The bearing rooms at the discharge end of a screw airend need a common cover. It also loads the bearings through two wave springs and lets their oil out. Datum: the casing's end face, on the male rotor's axis; y rearward, z up, depth into the casing; mm.

- Bearing bores: Ø101 at y=0 and Ø81 at y=−110.
- Springs: 100 × 90 and 80 × 70 (outside × inside). When fitted, their outer ends lie at depths 13 and 21, and they push with 800 N each.
- Turning inside them: lock nuts Ø65 and Ø52, and shaft ends that come out to depths 6 and 14.
- Oil from both rooms must reach a Ø8 drain in the end face at (−65,56).
- M10 threads: (0,±61), (61,0), (−110,±51), (−161,0).
- Outline: within R78 and R68 round the two axes.
- Pressure up to 11 bar, oil at 110 °C.
- 600 are built a year.

Two springs at different depths, two turning shaft ends and one drain decide this cover. It is cast flat in iron, so the hollows come from the pattern. Only the faces, spigots, grooves and holes are milled.

The plate is 16 mm thick and follows the two bores with radii of about 72 and 62 mm. Two ring-shaped spigots, Ø100 × 13 and Ø80 × 21 mm, reach in to the springs. They have 0.5 mm of play all round in the bores, so they press without having to locate anything. Their walls are over 5 mm thick and back the full width of the springs. Inside they are hollow to 6 mm below the joint face, which keeps them clear of nuts and shafts.

A groove 13 mm wide and 5 mm deep runs from each hollow through its ring to the drain. Without it the oil could not reach the drain, which lies outside both bores.

Under the hollows 10 mm of iron remains. As a clamped disc at 11 bar it sees about 0.75 × 1.1 × 44² / 10² = 16 MPa.

The model, in OpenSCAD:

```openscad
// End cover. Its two spigots press wave springs on the outer rings; grooves lead the bearings' oil to the drain.

$fn = 180;
eps = 0.01;

CLEAR_M10 = 11;
DRAFT = 1.2;
BORE_DRAFT = 2;
CAST_R = 4;
LIGHT_STOCK = 3;
CENTRES = 110;
// discharge casing
HEAD_L = 110;
HEAD_R = [72, 62];
HEAD_BOLT_R = [61, 51];
END_COVER_T = 16;
MALE_REAR = [45, 100, 25];   // NU309 and QJ309
FEMALE_REAR = [35, 80, 21];  // NU307 and QJ307
THRUST_SPRING_L = 7;
REAR_SEAT = -40;
DRAIN_GROOVE = [13, 5];
BEARING_DRAIN = [-65, 56];

AXES = [[0, 0], [-CENTRES, 0]];  // male and female, in (y, z)
SCREW_ANGLES = [[90, 0, -90], [90, 180, 270]];

function spigot_height(rear) = HEAD_L + REAR_SEAT - 2 * rear[2] - THRUST_SPRING_L;

END_SPIGOTS = [for (k = [0, 1])
    let (rear = [MALE_REAR, FEMALE_REAR][k])
    [AXES[k], rear[1], spigot_height(rear)]];  // axis, diameter, height

// The belt line round two circles on the rotors' axes, with the casting's draft.
module plate() {
    hull()
        for (k = [0, 1])
            translate([AXES[k][0], AXES[k][1], -END_COVER_T])
                cylinder(h = END_COVER_T,
                         r1 = HEAD_R[k] + (END_COVER_T + LIGHT_STOCK) * tan(DRAFT),
                         r2 = HEAD_R[k] + LIGHT_STOCK * tan(DRAFT));
}

// The cast hollow of a spigot, with a rounded corner at its floor.
module hollow(d, high) {
    top = high + LIGHT_STOCK;
    floor_z = -DRAIN_GROOVE[1] - 1;
    top_r = (d - 11) / 2;
    floor_r = top_r - (top - floor_z) * tan(BORE_DRAFT);
    arc_r = floor_r + CAST_R * tan(BORE_DRAFT) - CAST_R / cos(BORE_DRAFT);
    steps = 16;
    rotate_extrude()
        polygon(concat(
            [[0, floor_z]],
            [for (i = [0 : steps])
                let (a = -90 + (90 - BORE_DRAFT) * i / steps)
                [arc_r + CAST_R * cos(a), floor_z + CAST_R + CAST_R * sin(a)]],
            [[top_r, top], [0, top]]));
}

module drain_groove(axis) {
    way = BEARING_DRAIN - axis;
    translate([axis[0], axis[1], -DRAIN_GROOVE[1]])
        rotate(atan2(way[1], way[0]))
            linear_extrude(HEAD_L)
                offset(r = 6.2) offset(delta = -6.2)
                    translate([22, -DRAIN_GROOVE[0] / 2])
                        square([norm(way) + 3 - 22, DRAIN_GROOVE[0]]);
}

module end_screws() {
    for (k = [0, 1], a = SCREW_ANGLES[k])
        translate([AXES[k][0] + HEAD_BOLT_R[k] * cos(a),
                   AXES[k][1] + HEAD_BOLT_R[k] * sin(a),
                   -END_COVER_T - 1])
            cylinder(h = END_COVER_T + 1 + eps, d = CLEAR_M10);
}

module end_cover() {
    difference() {
        union() {
            plate();
            for (s = END_SPIGOTS)
                translate([s[0][0], s[0][1], -1])
                    cylinder(h = s[2] + 1, d = s[1]);
        }
        for (s = END_SPIGOTS) {
            translate([s[0][0], s[0][1], 0])
                hollow(s[1], s[2]);
            drain_groove(s[0]);
        }
        end_screws();
    }
}

// The rotors' axes lie along x.
rotate([90, 0, 90])
    end_cover();
```
